Blue warning spots mark the floor ahead of a driverless truck and behind it. Each lamp needs a holder: one stands on a plate, the other hangs under a housing. Both places should take the same part, 600 a year in all.

- Lamp: 0.2 kg, 44 mm square seen from the side and 60 mm wide, with one M5 thread in the middle of each side.
- The beam points about 45° down and away from the truck, and is aimed once the lamp is fitted.
- Mounting face: two M4 threads, 30 mm apart across the truck.
- The upper plate ends 15 mm beyond the screws, the lower housing 60 mm. The lamp must turn freely in front of the first, and at 45° past the second.
- Indoors, with the jolts of floor joints.

The lower place sets the reach. The lamp's pivot is 70 mm from the mounting screws, which puts it 10 mm past the housing's edge, and 24 mm off the mounting face. At 45° the lamp's corner then passes behind the housing. On the upper plate the pivot is 55 mm past the edge, and the lamp's half diagonal is only 31 mm, so it turns freely.

I make the yoke a U of 3 mm S235, laser cut, bent twice and painted black. The arms are 60 mm apart inside and grip the lamp between two M5 screws. Their friction holds the aim, and loosening them frees it.

The base is 26 mm long, with two 4.5 mm holes. The part is symmetrical about its centre line, so turned over it serves the lower place too. The lamp's 2 N at 70 mm makes 0.14 N m, so stiffness and handling, not strength, set the thickness.

The part in FreeCAD (millimetres):

```python
"""Lamp yoke."""

import FreeCAD as App
import Part
from FreeCAD import Vector

YOKE_REACH = (70, 24)
YOKE_SCREW_Y = 15
SPOT = (44, 60)
STAY_T = 3
X, Y, Z = Vector(1, 0, 0), Vector(0, 1, 0), Vector(0, 0, 1)
CLEAR = {3: 3.4, 4: 4.5, 5: 5.5, 6: 6.6, 8: 9, 12: 13}
SIDES = (-1, 1)


def outline(points):
    """A closed polygon as a face."""
    return Part.Face(Part.makePolygon(points + points[:1]))


def corner(shape, x, z):
    """The edge along y at a place in x and z."""
    return [e for e in shape.Edges
            if all(abs(v.X - x) < 1e-4 and abs(v.Z - z) < 1e-4 for v in e.Vertexes)]


t, half, (reach, rise) = STAY_T, SPOT[1] / 2 - STAY_T, YOKE_REACH
side = [(-13, 2 * t), (13, 2 * t), (13, 22), (-10 - reach, rise + 12), (-10 - reach, rise - 10), (-13, 3 * t)]

yoke = Part.makeBox(26, 2 * half, t, Vector(-13, -half, 0))

# A square bend along the edge of the sheet, and its flange
a, b = Vector(-13, -half, 0), Vector(13, -half, 0)
bend = outline([a, b, b + Z * t, a + Z * t]).revolve(a + Z * (2 * t), -X, 90)
plate = outline([Vector(x, -half - t, z) for x, z in side]).extrude(Y * -t)
plate = plate.makeFillet(6, corner(plate, *side[2]))
plate = plate.makeFillet(9, corner(plate, *side[3]) + corner(plate, *side[4]))
arm = bend.fuse(plate)

yoke = yoke.multiFuse([arm, arm.mirror(Vector(0, 0, 0), Y)]).removeSplitter()

holes = [Part.makeCylinder(CLEAR[4] / 2, t, Vector(0, s * YOKE_SCREW_Y, 0)) for s in SIDES]
holes.append(Part.makeCylinder(CLEAR[5] / 2, 2 * half + 4 * t, Vector(-reach, -half - 2 * t, rise), Y))
yoke = yoke.cut(holes)

result = yoke
Part.show(result)
```
